One gear at the centre of a gripper moves three racks, set at 120 degrees round it and cut to suit it, by 20.1 mm within a second. It sits on a shaft with a DIN 5480 spline, 10 x 0.75 with 12 teeth, that gives up to 10.8 Nm when the jaws press, up to 16.3 Nm for an instant when something stops them in full travel, and turns at up to 152 degrees/s when they travel; measured up from the shaft's shoulder, the racks lie between 0.1 and 7.1 mm and a fixed flange at 7.4 mm. Every rack needs at least 350 N, a single one may take the whole torque if its jaw jams, the racks are lowered over the gear from above, and the gear must lift off for cleaning out coolant and chips; 600 are wanted a year.

Force and speed fix the pitch radius between them. For 350 N a rack it may be at most 10.8 / 3 / 350 = 10.3 mm; for 20.1 mm in a second at 2.65 rad/s it must be at least 7.6 mm. I take 9.6 mm: module 0.8 with 24 teeth. That gives 375 N and 25 mm/s, and leaves 3.6 mm of metal outside the spline. The count divides by three, so all racks mesh in the same phase and can be alike.

With about 6 mm of full flank, a tooth bends at 230 MPa when the jaws press and 700 MPa when one rack takes everything. The blow of 16.3 Nm raises that to as much as 350 and 1,050 MPa for an instant. That asks for hardened steel, and the coolant for stainless: 420, turned, broached, hobbed, hardened and ground. At 50 HRC it yields at about 1,300 MPa, so the teeth bear the blow too.

At 7.2 mm high the gear covers the racks and keeps 0.2 mm under the flange, which holds it down, so the spline needs no screw. The upper tooth ends are pointed at 90 degrees to guide the racks into mesh.

CAD program (CadQuery, mm):

```python
"""Pinion."""

from math import acos, cos, degrees, pi, radians, sin, tan
import cadquery as cq

MODULE = 0.8
TEETH = 24
PRESSURE_ANGLE = 20
BACKLASH = 0.06  # on each of rack and pinion
PITCH = pi * MODULE
PITCH_R = MODULE * TEETH / 2
PINION_W = 7.2
POINT_DEPTH = {"pinion": 1.05, "rack": 1.15}  # the tooth ends that slide into mesh are pointed at 90 degrees
POINT_LIFT = 0.2  # from the root to the cutter's tip
SPLINE = (10, 0.75, 12)  # DIN 5480: size, module, teeth; each of its places gives the pinion the same phase
SPLINE_PLAY = 0.05
SPLINE_ANGLE = 30


def polar(r, angle):
    return r * cos(radians(angle)), r * sin(radians(angle))


def evenly(count, turn=0):
    return [turn + k * 360 / count for k in range(count)]


def tooth_lead_in(depth):
    """The vee at the end of one tooth gap: from the origin out along +X, below z = 0."""
    return (
        cq.Workplane("YZ")
        .polyline([(0, -depth), (depth, 0), (0, 0)]).close()
        .revolve(180, (0, 0), (0, 1))
        .polyline([(0, -depth), (depth, 0), (-depth, 0)]).close()
        .extrude(3 * MODULE)
    )


SPLINE_BORE = SPLINE[0] - 2 * SPLINE[1]
SPLINE_MOUTH_D = SPLINE[0] + 0.2


def spline_points(low, high, play=0):
    """The spline's teeth between two radii; their involute flanks are drawn straight"""
    middle = (SPLINE[0] + SPLINE_BORE) / 4
    half = lambda r: 90 / SPLINE[2] + degrees(((middle - r) * tan(radians(SPLINE_ANGLE)) + play / 2) / middle)
    return [polar(r, a + side * half(r)) for a in evenly(SPLINE[2]) for side, r in ((-1, low), (-1, high), (1, high), (1, low))]


def pinion_spline():
    return spline_points(SPLINE_BORE / 2 - 0.05, SPLINE[0] / 2, SPLINE_PLAY)


PINION_ROOT = PITCH_R - 1.25 * MODULE

tip, root, base = PITCH_R + MODULE, PINION_ROOT, PITCH_R * cos(radians(PRESSURE_ANGLE))
involute = lambda r: degrees(tan(acos(base / r)) - acos(base / r))
half = lambda r: degrees((PITCH / 2 - BACKLASH) / 2 / PITCH_R) + involute(PITCH_R) - involute(max(r, base))

profile = cq.Workplane("XY").moveTo(*polar(root, -half(root)))
for a in evenly(TEETH):
    profile = (
        profile
        .lineTo(*polar(base, a - half(base)))
        .threePointArc(polar(PITCH_R, a - half(PITCH_R)), polar(tip, a - half(tip)))
        .threePointArc(polar(tip, a), polar(tip, a + half(tip)))
        .threePointArc(polar(PITCH_R, a + half(PITCH_R)), polar(base, a + half(base)))
        .lineTo(*polar(root, a + half(root)))
        .threePointArc(polar(root, a + 180 / TEETH), polar(root, a + 360 / TEETH - half(root)))
    )

vee = tooth_lead_in(POINT_DEPTH["pinion"]).val()
pinion = (
    profile.close()
    .polyline(pinion_spline()).close()
    .extrude(PINION_W)
    .faces("<Z").workplane(origin=(0, 0, 0))
    .cskHole(SPLINE_BORE, SPLINE_MOUTH_D, 120)
    .faces(">Z").workplane(origin=(0, 0, PINION_W))
    .polarArray(root + POINT_LIFT, 180 / TEETH, 360, TEETH)
    .cutEach(lambda place: vee.moved(place), useLocalCoords=True)
)

result = pinion
```
